- Closes the round recess in a robot's lower arm where nine M10 screw heads hold the arm to its shoulder drive.
- Datum: the seat for this piece, on the shoulder axis.
- The seat is a ring from Ø104 to Ø123, with three M3 threads on a Ø113 circle, 120° apart.
- The screw heads end 3 mm below the seat.
- A grease outlet pipe stands up through the middle. Where it passes the seat it is a hexagon, 17.2 across flats and 19.9 across corners. It is already in place, and its plug must be reached with everything closed.
- No load but knocks; mist and dust. The recess itself needn't be sealed.
- Quantity: 400 a year.

This is a lid over screw heads, with a pipe through it, so a flat disc does the job. It measures 122 mm and drops into the 123 mm seat with 0.5 mm all round, which leaves room for paint. With the screw heads 3 mm below, it needs no dome.

The centre hole is 21 mm. That clears the hexagon's 19.9 mm corners, so the cap goes on over the fitted pipe, and grease can be changed without taking it off. The remaining gap is harmless, since the recess needn't be tight.

I use 2 mm of 5052 aluminium: stiff enough against knocks on a ring seat, and it doesn't rust where paint chips. Three 3.4 mm holes take the M3 screws. It is laser-cut, tumbled and painted.

The part in build123d (millimetres):

```python
"""Foot cap."""

import math
from typing import NamedTuple
from build123d import *

CLEARANCE = {3: 3.4, 4: 4.5, 5: 5.5, 6: 6.6, 8: 9, 10: 11, 16: 18}


def polar(radius, degrees):
    return radius * math.cos(math.radians(degrees)), radius * math.sin(math.radians(degrees))


def outline(points, radius, z=0):
    """An anticlockwise outline with rounded corners (one radius, or one for each), as a face at height z."""
    face = Face(Wire.make_polygon([(x, y, z) for x, y in points]))
    if isinstance(radius, tuple):
        for point, r in zip(points, radius):
            face = face.fillet_2d(r, [face.vertices().sort_by_distance((*point, z))[0]]) if r else face
        return face
    return face.fillet_2d(radius, face.vertices()) if radius else face


def machine(features):
    """Cuts each named feature out of the part that is being built."""
    for feature in features.values():
        add(feature.solids(), mode=Mode.SUBTRACT)


CAP_T, CAP_SCREW = 2, 3
FOOT_CAP, HEAD_CAP = (122, 113), (104, 94)  # diameter, screw circle


class Sheet(NamedTuple):
    """A piece cut from sheet: a rounded outline or a diameter, what is cut out of it, and the holes that are drilled afterwards."""
    shape: list | float
    radius: float
    thickness: float
    holes: tuple = ()  # (points, diameter)
    slots: tuple = ()  # (points, length along x, width, corner radius)
    drilled: dict = {}
    window: tuple = ()  # outline, radius


FOOT_CAP_SHEET, HEAD_CAP_SHEET = (Sheet(d, 0, CAP_T, (([polar(pcd / 2, 90 + 120 * k) for k in range(3)], CLEARANCE[CAP_SCREW]), ([(0, 0)], 21))) for d, pcd in (FOOT_CAP, HEAD_CAP))
sheet = FOOT_CAP_SHEET

with BuildPart() as piece:
    with BuildSketch():
        if isinstance(sheet.shape, list):
            add(outline(sheet.shape, sheet.radius))
        else:
            Circle(sheet.shape / 2)
        for points, d in sheet.holes:
            with Locations(points):
                Circle(d / 2, mode=Mode.SUBTRACT)
        for points, length, width, radius in sheet.slots:
            with Locations(points):
                if radius < width / 2:
                    RectangleRounded(length, width, radius, mode=Mode.SUBTRACT)
                else:
                    SlotOverall(length, width, mode=Mode.SUBTRACT)
        if sheet.window:
            add(outline(*sheet.window), mode=Mode.SUBTRACT)
    extrude(amount=sheet.thickness)
    machine(sheet.drilled)

result = piece.part
```
